A swinging link, 5 mm thick, turns on this part through a dry polymer bush of 6 mm bore and 8 mm outside diameter; with the bush's flange the pair is 6 mm thick. An M4 button head screw, tightened to 1 N m, goes through the part and into a thread in the neighbouring link, so the pivot is held from one side only. The swinging link needs 0.2 mm of play at each face, and must stay on even if its bush works loose. The pivot carries up to 210 N and makes up to 1.8 million slow swings a year, indoors. The yearly need is 144.

The screw must be tight while the link stays free, so the clamp runs through a sleeve longer than the link. The body is 6 + 2 × 0.2 = 6.4 mm long under the flange.

It is 5.95 mm outside to run in the bush and 4.1 mm inside for the screw. At its chamfered end the clamp force of about 1,250 N gives 135 MPa, and 210 N at 3.2 mm adds some 70 MPa in bending. Together that stays under the 240 MPa or so at which 303 yields.

Stainless 303 turns easily and gives the dry bush a smooth surface that won't rust. The flange is 9 mm across, wider than the bush's 8 mm, so it holds the link itself. It is 1 mm thick and is faced last, which sets only its own thickness. The 6.4 mm that gives the play is turned before that, with the far end and the flange's underside faced in one chucking.

The model, in FreeCAD:

```python
"""Pivot sleeve."""

import FreeCAD as App
import Part
from FreeCAD import Vector

PLAY = 0.2  # end play at each thrust face, for the thickness of cut plate
RUN = 0.05  # off a pin that runs in a bush
LEAD = 0.3  # lead-in chamfer
BUSH_BORE = 6
BUSH_FLANGE_T = 1
LINK_T = 5
STACK_REAR = 6
REAR_FACE = STACK_REAR - PLAY - BUSH_FLANGE_T  # aft faces of the two layers of links
SEAM = REAR_FACE - LINK_T
FRONT_FACE = SEAM - PLAY - BUSH_FLANGE_T
LAP_FRONT = FRONT_FACE - LINK_T - PLAY
PIN_D = BUSH_BORE - RUN
COLLAR_D, SLEEVE_FLANGE = 9, 1  # collars are wider than a bush, so that they hold the link itself


def lathe_section(steps, bore=0, lead=LEAD):
    """Half the section of a turned piece along z. steps: (diameter, where it ends); both ends have a lead-in."""
    points, start = [(bore / 2, 0)], 0
    for diameter, end in steps:
        points += [(diameter / 2, start), (diameter / 2, end)]
        start = end
    (r_first, z_first), (r_last, z_last) = points[1], points[-1]
    points[1:2] = [(r_first - lead, z_first), (r_first, z_first + lead)]
    points[-1:] = [(r_last, z_last - lead), (r_last - lead, z_last)]
    points += [(bore / 2, start), points[0]]
    return Part.Face(Part.makePolygon([Vector(x, 0, z) for x, z in points]))


SLEEVE_STEPS, SLEEVE_BORE = [(COLLAR_D, SLEEVE_FLANGE), (PIN_D, SLEEVE_FLANGE + SEAM - LAP_FRONT)], 4.1
steps = SLEEVE_STEPS
bore = SLEEVE_BORE

result = lathe_section(steps, bore).revolve(Vector(0, 0, 0), Vector(0, 0, 1), 360)
Part.show(result)
```
